Two camera modules have to be held, square and in line, in the front half of a drone's camera block. In mm, with x forward and y left from the gimbal's centre, the thermal one sits at y -18 (body 21 square and 12 deep, lens 15 across, 13 g) and the colour one at y 8 (13 square and 6 deep, lens 10 across, 3 g); both lenses end at x 18.8 and stand 3.5 proud of their bodies. The rear half meets this part at x 12, on an outline from y -31 to 21.5 and z ±15 with corners of 5, and sends two ST2.2 screws forward from x 7, at y/z -3/-10.2 and 14.5/10.2, about 5 mm deep. Yearly need: 2,000.

Each module is located by the part itself, so no brackets or shims are needed. Round each lens hole a sleeve reaches back to x 15.3, and the module's body stands on its end; that sets depth and squareness. Two ribs above and two below hold the body with 0.02 mm of play on each of these sides at the seat, 0.04 mm in all. The ribs open out toward the rear, so the module slides in from behind and is then glued.

The lens holes are 0.2 mm wider than the lenses. The front lies at x 20, so the glass is sunk by 1.2 mm and doesn't touch a flat surface, and a 45° bevel opens the view.

PC-ABS suits fine ribs of about 1 mm, and moulding repeats their fit from piece to piece. The front wall is 1.5 mm thick and the sides about 1.3. Two bosses reach back past the seam to x 7, where the tapping screws cut their own threads in 1.7 mm holes.

The part in CadQuery (millimetres):

```python
"""Camera bezel."""

import math
import cadquery as cq

DRAFT = 1  # degrees
SHELL = 1.3  # wall of moulded covers
TAPPING_PILOT = 1.7
GLUE_GAP = 0.2  # on the diameter
SIDES = (1, -1)  # left, right
CAMERA_Y, CAMERA_R, CAMERA_SEAM, CAMERA_FRONT, CAMERA_EDGE = (-31, 21.5), 15, 12, 20, 5
THERMAL_Y, THERMAL, THERMAL_LENS = -18, (12, 21), 15  # body: depth, side
COLOUR_Y, COLOUR, COLOUR_LENS = 8, (6, 13), 10
LENS_SINK, LENS_L, MODULE_PLAY = 1.2, 3.5, 0.02  # each module stands on its lens seat, between four ribs
CAMERA_SCREWS, CAMERA_BOSS_X = [(-3, -10.2), (14.5, 10.2)], 7
X = cq.Vector(1, 0, 0)


def slope(depth, degrees=DRAFT):
    return depth * math.tan(math.radians(degrees))


def panel(x, ys, zs, radius=0):
    """A rectangle in y and z, at this x."""
    sketch = cq.Sketch().rect(abs(ys[1] - ys[0]), abs(zs[1] - zs[0]))
    if radius:
        sketch = sketch.vertices().fillet(radius)
    return sketch.moved(cq.Location(cq.Vector(sum(ys) / 2, sum(zs) / 2, x)))


def loft(*sections):
    return cq.Workplane("YZ").placeSketch(*sections).loft(ruled=True)


def posts(places, way, d, length, draft=0):
    """Round bosses or holes that start at these places and narrow by the draft."""
    if draft:
        solids = [cq.Solid.makeCone(d / 2, d / 2 - slope(length, draft), length, cq.Vector(*p), way) for p in places]
    else:
        solids = [cq.Solid.makeCylinder(d / 2, length, cq.Vector(*p), way) for p in places]
    return cq.Workplane().newObject(solids)


def camera_section(x, inset=0):
    return panel(x, (CAMERA_Y[0] + inset, CAMERA_Y[1] - inset), (inset - CAMERA_R, CAMERA_R - inset), max(CAMERA_EDGE - inset, 3))


BEZEL_FACE, MODULE_X = CAMERA_FRONT - 1.5, CAMERA_FRONT - LENS_SINK - LENS_L


def bezel_room():
    return loft(camera_section(CAMERA_SEAM - 1, SHELL - 0.05), camera_section(CAMERA_SEAM + 3.5, SHELL + 0.1), camera_section(BEZEL_FACE, 3.2))


ribs = cq.Workplane("YZ")
for y, (_, side), apart in ((THERMAL_Y, THERMAL, 6), (COLOUR_Y, COLOUR, 2.5)):
    edge, end = side / 2 + MODULE_PLAY, CAMERA_SEAM + 0.3
    rows = [(x, edge + slope(MODULE_X - x, 0.6) + lead, w) for x, lead, w in ((CAMERA_FRONT, 0, 0.55), (end + 0.6, 0, 0.46), (end, 0.6, 0.45))]  # x, foot, half thickness
    for s in SIDES:
        for v in (y - apart, y + apart):
            ribs = ribs.union(loft(*[panel(x, (v - w, v + w), (s * z, s * CAMERA_R)) for x, z, w in rows]))
ribs = ribs.intersect(loft(camera_section(CAMERA_SEAM, 0.6), camera_section(CAMERA_SEAM + 4, 0.7), camera_section(BEZEL_FACE + 0.3, 2.6)))

screws = [(CAMERA_BOSS_X, y, z) for y, z in CAMERA_SCREWS]
part = (
    loft(camera_section(CAMERA_SEAM), camera_section(CAMERA_SEAM + 4, 0.1), camera_section(CAMERA_FRONT, 2.6))
    .cut(bezel_room())
    .union(ribs)
    .union(posts(screws, X, 4.2, BEZEL_FACE - CAMERA_BOSS_X + 0.3, -0.6))
    .cut(posts(screws, X, TAPPING_PILOT, 7))
)
for y, d in ((THERMAL_Y, THERMAL_LENS), (COLOUR_Y, COLOUR_LENS)):
    part = (
        part.union(posts([(BEZEL_FACE + 0.3, y, 0)], -X, d + 2.4, BEZEL_FACE + 0.3 - MODULE_X, DRAFT))
        .cut(posts([(CAMERA_FRONT, y, 0)], -X, d + GLUE_GAP, 5))
        .cut(posts([(CAMERA_FRONT, y, 0)], -X, d + 2.4, 1.1, 45))
    )

result = part
```
